- After a transformer has been rolled into place, its four rollers must stay on the unit. This part carries them, side by side, low on the tank's front.
- Datum: midway between the holes of two upright brackets, 550 apart. The holes are 13 across, for M12 bolts; each bracket is 46 wide. The part lies against the brackets' rear faces.
- Each roller sits in a fork with a back 66 wide and 80 high. An M12 stud stands in its middle, and a 6 mm peg 32 below. Axles are 86 long.
- Each fork with its roller weighs 3.2 kg, centred 81 in front of the fork's back.
- Room: skids 45 below the datum, the tank's upright wall 55 above. The tank's side slopes, 35 behind the brackets' rear faces at datum height and 9 behind them 40 higher.
- Rain for 25 years.
- 1,000 a year.

Everything here bolts to one plane, so a flat plate is enough: mild steel, laser cut with all its holes and then hot-dip galvanised against rain. Rain takes up to 2 microns of zinc a year, or 50 in 25 years. Plating has only about 10, but a dipped coat on 4 mm steel has about 70.

It is 80 high, like the forks, so their backs bear over their full height. It clears the skids by 5 and the sloping tank side at its top edge. Its length of 596 reaches the outer edges of both brackets.

The forks hang at 100 pitch, which leaves 14 between the ends of neighbouring axles. Each has a 13 mm hole for its stud and a 6.6 mm hole 32 below for its peg, so a fork can't swing round on one bolt.

The rollers' overhang twists the plate. Two of them load each end with 2 x 3.2 x 9.81 x 81 = 5,100 N mm. Across a pair of holes about 60 of the width is left, so the shear is 3 x 5,100/(60 x 4²) = 16 MPa. Sheet of 4 mm carries that easily.

The part in CadQuery (millimetres):

```python
"""Stowage bar, drawn lying flat: on the tank, y points up and z to the front. Brackets and forks bear on its front face, z = 4."""

import cadquery as cq

CLEAR = {4: 4.5, 5: 5.5, 6: 6.6, 8: 9, 10: 11, 12: 13, 16: 17.5, 20: 21}
CORNER_R = 3
PLATE_T = 4  # the bar's thickness
TRACK = 550  # between the holes for the two brackets
ROLLER_PITCH = 100
ROLLER_XS = [(k - 1.5) * ROLLER_PITCH for k in range(4)]
FORK_H = 80
PEG_D = 6
PEG_R = 32
STOW_L = 596

bar = (
    cq.Workplane("XY")
    .box(STOW_L, FORK_H, PLATE_T, centered=(True, True, False))
    .edges("|Z")
    .fillet(CORNER_R)
)
bar = (
    bar.faces(">Z")
    .workplane(origin=(0, 0, PLATE_T))
    .pushPoints([(x, 0) for x in (-TRACK / 2, *ROLLER_XS, TRACK / 2)])
    .hole(CLEAR[12])
)
bar = (
    bar.faces(">Z")
    .workplane(origin=(0, 0, PLATE_T))
    .pushPoints([(x, -PEG_R) for x in ROLLER_XS])
    .hole(CLEAR[PEG_D])
)

result = bar
```
